- Mounting plate for the electronics of one track drive, on a steel box wall that sheds their heat. Datum: the plate's middle (along, up), mm.
- Through M4 studs on the wall, with weld rims 5.5 across: motor controller, foot 90 x 140, at (-52 ± 63, 38 ± 37); converter at (46 ± 32, -52).
- On the plate alone, M4: contactor (-84 ± 31, -36), resistor (-84 ± 22, -72), two fuses (-32, -48 ± 19) and (-10, -48 ± 19).
- Circuit board, M3, 10 mm off the wall: (72 ± 45, 45 ± 30).
- The wall is 318 x 209. The plate must lie flat on it, with nothing behind.
- Everything but controller and converter is fitted on the bench.
- The second box is a mirror image.
- Dry; vibration. 100 a year.

Heat decides the material. The controller's foot covers 126 cm² of wall; a 250 x 172 mm plate under it covers 430, and aluminium conducts far better than the steel behind it. I use 2 mm 5052 and leave it bare, since paint would only insulate.

It stays flat, with no bends, so it lies close to the wall all over, and heat-conducting paste fills the thin gaps that remain between two sheets. The six studs on the wall pass through 6 mm holes that clear their weld rims, and controller and converter clamp the plate as they are tightened. It needs no screws of its own.

The other units sit on press-in studs, which finish flush at the back: eight 4 mm holes for them, and four of 4.2 mm for the board's standoffs. All 18 holes are laser-cut with the outline. Turned over before the studs go in, the same blank fits the mirrored box.

The model, in CadQuery:

```python
"""Drive tray. Controller and converter clamp it to the box's bare wall, on heat-conducting paste, and it spreads their heat over that wall. Turned over, it suits the other box."""

import cadquery as cq

STANDOFF_HOLE = 4.2
TRAY = (250, 172)
TRAY_T = 2
SMALL_FUSE_HOLES = (0, 38)
CHARGE_FUSE_AT = (-32, -48)
CONTROL_FUSE_AT = (-10, -48)
CONTROLLER_AT = (-52, 38)
CONTROLLER_HOLES = (74, 126)
CONTACTOR_AT, CONTACTOR_HOLES = (-84, -36), (0, 62)
RESISTOR_AT = (-84, -72)
RESISTOR_HOLES = (0, 44)
CONVERTER_AT = (46, -52)
CONVERTER_HOLES = (0, 64)
BOARD_AT = (72, 45)
BOARD_HOLES = (90, 60)
STUD_RELIEF = 6


def grid(centre, spacing):
    return sorted({(centre[0] + a * spacing[0] / 2, centre[1] + b * spacing[1] / 2) for a in (-1, 1) for b in (-1, 1)})


WALL_STUDS = grid(CONTROLLER_AT, CONTROLLER_HOLES[::-1]) + grid(CONVERTER_AT, CONVERTER_HOLES[::-1])
TRAY_STUDS = grid(CONTACTOR_AT, CONTACTOR_HOLES[::-1]) + grid(RESISTOR_AT, RESISTOR_HOLES[::-1]) + grid(CHARGE_FUSE_AT, SMALL_FUSE_HOLES) + grid(CONTROL_FUSE_AT, SMALL_FUSE_HOLES)
STANDOFFS = grid(BOARD_AT, BOARD_HOLES)

tray = cq.Workplane("XY").box(*TRAY, TRAY_T, centered=(True, True, False)).edges("|Z").fillet(4)
for places, d in ((WALL_STUDS, STUD_RELIEF), (TRAY_STUDS, 4), (STANDOFFS, STANDOFF_HOLE)):
    tray = tray.faces(">Z").workplane(origin=(0, 0, TRAY_T)).pushPoints(places).hole(d)

result = tray
```
